Design the brace that stiffens a robot pedestal's column against its floor plate.

- The column is a steel box section with a flat upright face. The floor plate is level and runs 299 mm out from that face.
- A top plate closes the column, its underside 411 mm above the floor plate; the brace must stay below it.
- The brace is welded to column and floor plate. Fillet welds also join the column to the floor plate and to the top plate.
- Floor anchors stand in a row 254.5 mm out from the face. Through them each brace takes 3.0 kN, up or down.
- The arm above starts and stops all day, so stiffness counts more than strength.
- Its free edges are within reach of hands.
- Eight per pedestal, 1,600 a year.

Stiffness comes from height, so the brace runs 408 mm up the column, 3 mm short of the top plate. Its foot reaches 252 mm out from the column and ends just before the anchor row. At the column the load gives 3.0 kN × 0.252 m = 756 N m, only 3.3 MPa in the section that the cut corners leave there, 378 mm high and 9.53 mm thick.

S235 welds readily, and a laser cuts the flat outline without tooling. The sloping edge starts 45 mm above the floor plate and ends 55 mm out from the column; a sharp tip at either end would burn away in welding.

The two corners at the column are cut off at 45 degrees, 15 mm along each edge. A square lower one has no room for the fillet at the column's foot, so a 6 mm fillet there keeps the brace from seating; a square upper one leaves only 3 mm for the fillet under the top plate, where the cut leaves 18 mm along the column.

A 40 x 80 mm window with 5 mm corners lies in the lightly loaded middle. Clamps grip the piece there while its free edges are broken, so they needn't be moved round the outline.

The part in build123d (millimetres):

```python
"""Gusset, drawn lying flat: x runs out from the column's face, y up from the floor plate, and z = 0 is the middle of its thickness."""

import math
from build123d import *

def outline(points):
    """A closed sketch through corners (u, v), or (u, v, radius) where they are rounded."""
    ends = []
    for before, corner, after in zip([points[-1], *points], points, [*points[1:], points[0]]):
        here = Vector(*corner[:2])
        back, on = (Vector(*before[:2]) - here).normalized(), (Vector(*after[:2]) - here).normalized()
        radius, half = corner[2] if len(corner) > 2 else 0, math.radians(back.get_angle(on)) / 2
        run = radius / math.tan(half)
        ends.append((here + back * run, here + (back + on).normalized() * radius * (1 / math.sin(half) - 1), here + on * run) if radius else (here,))
    edges = []
    for corner, after in zip(ends, [*ends[1:], ends[0]]):
        if len(corner) == 3:
            edges.append(Edge.make_three_point_arc(*corner))
        if (after[0] - corner[-1]).length > 1e-6:
            edges.append(Edge.make_line(corner[-1], after[0]))
    return Face(Wire(edges))


def oblong(u0, u1, v0, v1, radius=0):
    return outline([(u0, v0, radius), (u1, v0, radius), (u1, v1, radius), (u0, v1, radius)])


GUSSET_THICK = 9.53
GUSSET_FOOT = 252
GUSSET_TOE = 45
GUSSET_HEAD = 55
GUSSET_HEIGHT = 408
GUSSET_CORNER = 15  # cut off at the column, above and below, to clear the fillets at its ends
GUSSET_WINDOW = (35, 75, 204, 284, 5)  # out from the column, from and to; height, from and to; corner


def gusset_plan():
    return outline([(GUSSET_CORNER, 0), (GUSSET_FOOT, 0), (GUSSET_FOOT, GUSSET_TOE), (GUSSET_HEAD, GUSSET_HEIGHT),
                    (GUSSET_CORNER, GUSSET_HEIGHT), (0, GUSSET_HEIGHT - GUSSET_CORNER), (0, GUSSET_CORNER)])


with BuildPart() as gusset:
    with BuildSketch():
        add(gusset_plan())
        add(oblong(*GUSSET_WINDOW), mode=Mode.SUBTRACT)
    extrude(amount=GUSSET_THICK / 2, both=True)

result = gusset.part
```
